- Job: close a wafer robot's turning turret and carry the shoulder drives of its two arms.
- Datum: the seam with the turret pan, on the turret's axis; x is the line of reach. The pan is 238 mm across, with a 210 mm bore and eight M4 threads on a 224 mm circle, the first 22.5° from x.
- Two reducers at x = 10, y = ±46 mm seat 23.5 mm above the seam. Each has a 54 mm body hanging 26 mm below its seat, and eight M3 screws on a 64 mm circle.
- The links swing 19.5 mm above the seam. Round each shoulder a link has an 81 mm opening, partly closed by a 2 mm cover with a 77.4 mm hollow end, flush with the link's underside.
- Drive belts under the lid are fitted and tensioned by hand, in sight, before and behind the shoulders.
- Load per shoulder: 18 N m of drive torque, and at most 3 kg (estimated) × 9.81 × 0.67 m = 20 N m of tipping.
- Clean air; wiped with alcohol; no dust may fall out. A fan in the robot's base draws air from the turret and, through the hollow reducers, from the links.
- 300 a year.

Two stiff reducer seats and two large openings have to share one disc. I mill it from 6061-T6, with rim and spigot turned, and anodise it black.

Each reducer sits in a block 76 mm wide and 14 mm deep that runs out to the rim, so torque and tipping go straight to the pan. The 54 mm bore keeps 11 mm of wall, enough for the M3 threads. Elsewhere the roof is 5 mm thick. Before and behind the shoulders it is open, for hands and belts. Ledges 2 mm deep take flush hatches, because the links pass only 1.5 mm above.

Dust is held by a labyrinth at each shoulder, as long as the fan draws air inward through its gaps. A land rises to 0.5 mm below the link. Above it a 3 mm groove takes the link's 2 mm cover with 0.5 mm above and below, and an 80 mm collar runs 0.5 mm inside the link's opening.

A 209.9 mm spigot centres the lid in the pan, and eight sunk M4 screws hold it.

The part in CadQuery (millimetres):

```python
"""Turret lid. A beam from rim to rim carries both reducers; the reach belts are put on by hand and in sight, through a hatch on each side of it."""

import math
import cadquery as cq

SIDE = {"upper": -1, "lower": 1}
REDUCER_14 = dict(body=54, bolts=(64, 8))  # bolts: circle, count
TURRET_D = 238
TURRET_SEAM_Z = 632
TURRET_TOP_Z = 650
PAN_BORE = 210
LID_BORE = 202
LID_BOLTS = 224
SHOULDER_X, SHOULDER_Y = 10, 46
SHOULDER_SEAT_Z, SHOULDER_BOSS_D, LID_BOSS_H, LID_ROOF_H = 655.5, 76, 4, 13
MAZE_GAP = 0.5
SHOULDER_LAND_D, SHOULDER_LAND_NECK = 88, 36
HATCH, HATCH_OPENING, HATCH_CORNER_R = (206, 90, 52), (188, 96, 68), 6.5  # their circle, and the width that they leave across and between the shoulders
HATCH_BOLTS, HATCH_SCREW_ANGLES, HATCH_SCREW_X = 197, {"front": (-48, 0, 48), "rear": (122, 180, 238)}, {"front": 40, "rear": -20}
LINK_Z = 651.5
COVER_T = 2
LINK_POCKET_R = 40.5
METRIC = {3: (3.4, 0.5, 5.5, 2.5), 4: (4.5, 0.7, 7, 3)}
HEAD_SINK = {3: 3.5, 4: 4.5}  # from a face to the seat of a sunk head
RIM_BREAK = 0.5
PILOT_H = 2
CENTRE = [(0, 0)]


def polar(r, angle):
    return r * math.cos(math.radians(angle)), r * math.sin(math.radians(angle))


def ring(d, count, start=0):
    return [polar(d / 2, start + 360 * k / count) for k in range(count)]


def level(z):
    return cq.Workplane("XY", origin=(0, 0, z))


def disc(d, z0, z1, at=CENTRE):
    return level(z0).pushPoints(at).circle(d / 2).extrude(z1 - z0)


def eased(body, r):
    """The body with its sharp upright edges rounded; those level with the centre or a shoulder are smooth."""
    def sharp(edge):
        y = abs(edge.Center().y)
        return y > 0.1 and abs(y - SHOULDER_Y) > 0.1

    return body.edges("|Z").filter(sharp).fillet(r)


LID_SCREWS = ring(LID_BOLTS, 8, 22.5)
SHOULDER_AT = [(SHOULDER_X, s * SHOULDER_Y) for s in SIDE.values()]
HATCH_SCREWS = {end: [(HATCH_SCREW_X[end], 0)] + [polar(HATCH_BOLTS / 2, a) for a in angles] for end, angles in HATCH_SCREW_ANGLES.items()}
MAZE_GROOVE = (LINK_Z - MAZE_GAP - TURRET_SEAM_Z, LINK_Z + COVER_T + MAZE_GAP - TURRET_SEAM_Z)  # round each shoulder's boss


def turret_bays(z0, z1, d, across, between=0):
    """What a circle leaves before and behind a beam through both shoulders."""
    bays = disc(d, z0, z1)
    for s in SIDE.values():
        beam = (
            level(z0)
            .center(SHOULDER_X, s * (SHOULDER_Y + TURRET_D / 2))
            .slot2D(TURRET_D + across, across, 90)
            .extrude(z1 - z0)
        )
        bays = bays.cut(beam)
    if between:
        bays = bays.cut(level(z0).center(SHOULDER_X, 0).rect(between, SHOULDER_Y).extrude(z1 - z0))
    return eased(bays, HATCH_CORNER_R)


height, seat = TURRET_TOP_Z - TURRET_SEAM_Z, SHOULDER_SEAT_Z - TURRET_SEAM_Z
lands = (
    level(height)
    .center(SHOULDER_X, 0)
    .rect(SHOULDER_LAND_NECK, SHOULDER_Y)
    .extrude(MAZE_GROOVE[0] - height)
    .union(disc(SHOULDER_LAND_D, height, MAZE_GROOVE[0], SHOULDER_AT))
)

lid = (
    disc(TURRET_D, 0, height)
    .faces("<Z").edges().chamfer(RIM_BREAK)
    .faces(">Z").edges().chamfer(1)
    .union(disc(PAN_BORE - 0.1, -PILOT_H, 0))
    .cut(disc(LID_BORE, -PILOT_H, LID_BOSS_H))
    .cut(turret_bays(LID_BOSS_H, LID_ROOF_H, LID_BORE, SHOULDER_BOSS_D))
    .union(eased(lands, HATCH_CORNER_R))  # labyrinth: a land under each link
    .union(disc(SHOULDER_BOSS_D, height, seat, SHOULDER_AT))
    .union(disc(2 * (LINK_POCKET_R - MAZE_GAP), MAZE_GROOVE[1], seat, SHOULDER_AT))
    .cut(disc(REDUCER_14["body"], 0, seat, SHOULDER_AT))
)
lid = lid.faces(">Z").edges(cq.selectors.RadiusNthSelector(0)).chamfer(0.5)

# Blind threads, drilled three pitches deeper.
reducer_screws = [(x + dx, y + dy) for x, y in SHOULDER_AT for dx, dy in ring(*REDUCER_14["bolts"])]
lid = (
    lid.copyWorkplane(level(seat))
    .pushPoints(reducer_screws)
    .cboreHole(3 - METRIC[3][1], 3, 8, 8 + 3 * METRIC[3][1])
)

lid = (
    lid.cut(turret_bays(LID_ROOF_H, height, *HATCH_OPENING))
    .cut(turret_bays(height - COVER_T, height, *HATCH))
    .cut(disc(2.5, LID_ROOF_H, height, HATCH_SCREWS["front"] + HATCH_SCREWS["rear"]))
    .copyWorkplane(level(height))
    .pushPoints(LID_SCREWS)
    .cboreHole(METRIC[4][0], METRIC[4][2] + 1, HEAD_SINK[4])
)

result = lid
```
